Each of our pallet chain conveyors has a driven shaft at one end and a tail shaft at the other. All positions are from the shaft's middle. Sprockets with 30 mm bores and 8 mm keyways run at 520 mm on both sides; their hubs point outward and end at 550 mm, and their keys are 32 mm long, centred at 532 mm. Flange bearings of 30 mm bore sit inside them, with their middles at about 465 mm. On the driven shaft a gearmotor with a 30 mm hollow shaft hangs at 360 mm on one side, with a key 80 mm long.

The gearmotor gives 215 N·m, 400 N·m at peak, shared by the two chains. With a pallet crossing the end, each sprocket is loaded with 8 kN. The side guides stand 630 mm out. There are two conveyors per station, so 160 shafts a year.

Every bore in the brief is 30 mm, but the load needs a shaft of 40 mm. With all the bores at 40 mm, the shaft can still be one plain diameter from end to end. That allows bright C45 bar, sawn to 1110 mm and ground to 39.95 mm, with no shoulders to turn. Set screws in the hubs and bearings hold everything in place.

The sprockets overhang their bearings by 55 mm. 8 kN there gives 440 N·m, which runs on through the shaft from bearing to bearing. The weakest section is at the gearmotor's keyway, with about 82 MPa in bending. Half the peak torque, 200 N·m, adds 17 MPa in shear. Together that is under a quarter of the yield of bright C45, around 400 MPa.

Yield doesn't decide, though: the shaft turns under this load, so its bending reverses pallet after pallet. Smooth bright C45 endures about 300 MPa of reversed bending, but only some 130 MPa at a keyway. A 30 mm shaft would see about 190 MPa there, nearly half as much again, and would crack in long service. So the shaft is 40 mm, with keyways 12 mm wide, and its 82 MPa stays well below the limit.

The parts around it have to follow, and this is asked of their designers. The sprockets must be bored to 40 mm, with 12 mm keyways; their hubs are 69 mm across and have room for that. The gearmotor can't be bored out: its hollow shaft is only 45 mm outside, and the keyway would cut through the wall. It must give way to one with a 40 mm hollow shaft, which stands no more than 62 mm above the shaft's middle, to stay under the pallets, and reaches no more than 70 mm from its own middle toward the bearing. The bearings must be of the 40 mm size, with their bolts 144 mm apart instead of 117 mm, and both need mounts to suit. These bearings rise 50 mm above the shaft's middle, so the feed conveyor's cover, now at 45 mm, must make room for them. The blocker at that conveyor's end must make room too: its base plate stands only 20 mm from the shaft's middle, and the thicker shaft would rub on it. The gearmotor is still to be found, and until all these parts are changed, the shaft can't be fitted.

The keyways are 5 mm deep and closed at both ends, so the keys can't creep out. The shaft runs 5 mm past each hub. Driven and tail shafts are the same piece: on the tail shaft the gearmotor's keyway stays empty, and there is only one shaft to stock. Chamfers of 0.4 mm lead the hubs on.

The part in OpenSCAD (millimetres):

```openscad
// Chain shaft.

$fn = 96;

SIDES = [-1, 1];
KEY = [12, 8, 5];  // DIN 6885 for a shaft of 40: width, height, depth in the shaft
HUB_KEY = 32;  // lengths
GEARBOX_KEY = 80;
SHAFT_PLAY = 0.05;
SHAFT_LEAD = 0.4;
STRAND_X = 520;
CONVEYOR_SHAFT = 40;  // its bending reverses as it turns, and would crack a shaft of 30 at the gearmotor's keyway
DRIVE_X = 360;  // the gearmotors hang beside a bearing, where shaft and pallet sag least
SMALL_HUB_END = 30;  // from the middle of the teeth
SMALL_KEY = 12;  // from the middle of the teeth

// Shaft along Z with sunk keyways [z, length] on +X.
module keyed_shaft(d, ends, keys) {
    r = (d - SHAFT_PLAY) / 2;
    difference() {
        rotate_extrude()
            polygon([
                [0, ends[0]],
                [r - SHAFT_LEAD, ends[0]],
                [r, ends[0] + SHAFT_LEAD],
                [r, ends[1] - SHAFT_LEAD],
                [r - SHAFT_LEAD, ends[1]],
                [0, ends[1]]
            ]);
        for (key = keys)
            translate([d / 2 - KEY[2], 0, key[0]])
                keyway(key[1] + 0.2, KEY[0], KEY[1]);
    }
}

// Round-ended slot along Z, cut towards +X.
module keyway(length, w, h) {
    rotate([0, 90, 0])
        hull()
            for (side = SIDES)
                translate([side * (length - w) / 2, 0, 0])
                    cylinder(d = w, h = h);
}

function both(v) = [for (side = SIDES) side * v];

keyed_shaft(
    CONVEYOR_SHAFT,
    both(STRAND_X + SMALL_HUB_END + 5),
    concat(
        [[-DRIVE_X, GEARBOX_KEY]],
        [for (z = both(STRAND_X + SMALL_KEY)) [z, HUB_KEY]]
    )
);
```
